A headset microphone of 8 g has to stay at a performer's left cheek, carried from a clamp beside the temple. Use the floor of the clamp's hole as datum, with x outward, y to the rear and z up. The hole is 3.1 mm across, 9 mm deep and opens toward -y. The microphone has a 3.1 mm socket, 7 mm deep; its floor belongs at (-7, -114, -127), with the socket opening upward. From that floor the microphone reaches 29 mm further down.

A moving mouth tool is in the way. Its level axis starts at (35, 8), heads forward and 28 degrees inward, ends 117 mm on, and travels between z = -101 and -76. Stay 12 mm clear of that axis. Hands may brush the microphone with 2 N. Sweat; one needed.

Both ends are 3.1 mm holes, so a single 3 mm wire fits them without any end fittings. In 304 it resists sweat and can be polished.

The wire leaves the clamp forward, slopes down and ahead above the mouth tool, then drops past its front end to the microphone. At its nearest, with the tool raised, its centre is about 15 mm from the axis. Four bends of 8 mm radius do this, all with one bending tool. The first and last straights are over 11 mm long, so both holes are filled to the floor.

Clamp and microphone are 171 mm apart. The microphone's own weight bends the wire by about 0.2 mm, which won't show. A 2 N brush on the microphone's lower end, 195 mm from the floor of the clamp's hole, gives at most 2 x 195/2.65 = 147 MPa. Even soft 304 yields only at about 205 MPa, so the wire springs back.

The part in build123d (millimetres):

```python
"""Stalk."""

from build123d import *

STALK_D = 3
STALK_R = 8
STALK_WAY = [(0, 0, 0), (0, -15, 0), (-2, -62, -49), (-2, -106, -80), (-6, -113, -115), (-7, -114, -127)]  # from the floor of its hole


def wire_along(path, d, bore=0):
    """Round wire or tube along a path."""
    with BuildPart() as part:
        with BuildSketch(Plane(origin=path @ 0, z_dir=path % 0)):
            Circle(d / 2)
            if bore:
                Circle(bore / 2, mode=Mode.SUBTRACT)
        sweep(path=path)
    return part.part


def bent_path(corners, radius):
    with BuildLine() as line:
        FilletPolyline(*corners, radius=radius)
    return line.wire()


with BuildPart() as part:
    add(wire_along(bent_path(STALK_WAY, STALK_R), STALK_D))

result = part.part
```
